We need the plain end axle for a conveyor roller. It closes the undriven end of a steel tube, 60 mm outside with a 3 mm wall, and is welded there. Take the tube's end face as zero, outward positive.

The bearing is a self-aligning insert with a 25 mm bore, centred at 75 mm. Its inner ring reaches 19.8 mm towards the tube and 14.3 mm outwards, and two grub screws grip the axle. The ring needs a stop on the tube side.

The bearing carries up to 300 N from tray, roller and chain, turning at about 90 rpm. The hall is dry but dusty. Sixty pieces a year.

The bearing fixes the journal at 25 mm, and strength hardly matters: 300 N on a lever of 71 mm gives 7 MPa where the shank leaves the collar. What counts is that both ends of the roller run true and that the weld is sound. I turn it from S355 bar, which welds without trouble, in two set-ups.

A plug of 53.8 mm, 20 mm long, centres the stub in the 54 mm bore, with a 1 mm chamfer to lead it in. A collar of 58 mm, 4 mm thick, stops on the tube's end and leaves a 1 mm step all round for the weld.

From there a 32 mm shank runs to 55.2 mm, where its shoulder meets the inner ring (75 - 19.8). The journal ends at 95 mm, 5.7 mm past the ring, so the ring sits on full diameter and clear of the end chamfer.

CAD program (FreeCAD, mm):

```python
"""Front stub."""

import FreeCAD as App
import Part
from FreeCAD import Vector

ROLLER_FRONT = -640
INSERT_LONG = 19.8
JOURNAL = 25
BLOCK_Y, STUB_END = 715, 735
PLUG_D, PLUG_L, COLLAR_D, COLLAR_L, SHOULDER_D, LEAD_IN = 53.8, 20, 58, 4, 32, 1
FRONT_SHOULDER, FRONT_STUB_L = BLOCK_Y - INSERT_LONG + ROLLER_FRONT, STUB_END + ROLLER_FRONT


def half_section(*points):
    """A section of (radius, z) points, to be revolved about z."""
    corners = [Vector(r, 0, z) for r, z in points]
    return Part.Face(Part.makePolygon(corners + corners[:1]))


def stub_outline(shoulder, length):
    """Plug, collar, shoulder and journal of a stub axle; z = 0 is the tube's end."""
    plug, collar, step, journal = PLUG_D / 2, COLLAR_D / 2, SHOULDER_D / 2, JOURNAL / 2
    return [(plug - LEAD_IN, -PLUG_L), (plug, LEAD_IN - PLUG_L), (plug, 0), (collar, 0), (collar, COLLAR_L), (step, COLLAR_L), (step, shoulder),
            (journal, shoulder), (journal, length - LEAD_IN), (journal - LEAD_IN, length)]


stub = half_section((0, -PLUG_L), *stub_outline(FRONT_SHOULDER, FRONT_STUB_L), (0, FRONT_STUB_L)).revolve(Vector(0, 0, 0), Vector(0, 0, 1), 360)

result = stub
Part.show(result)
```
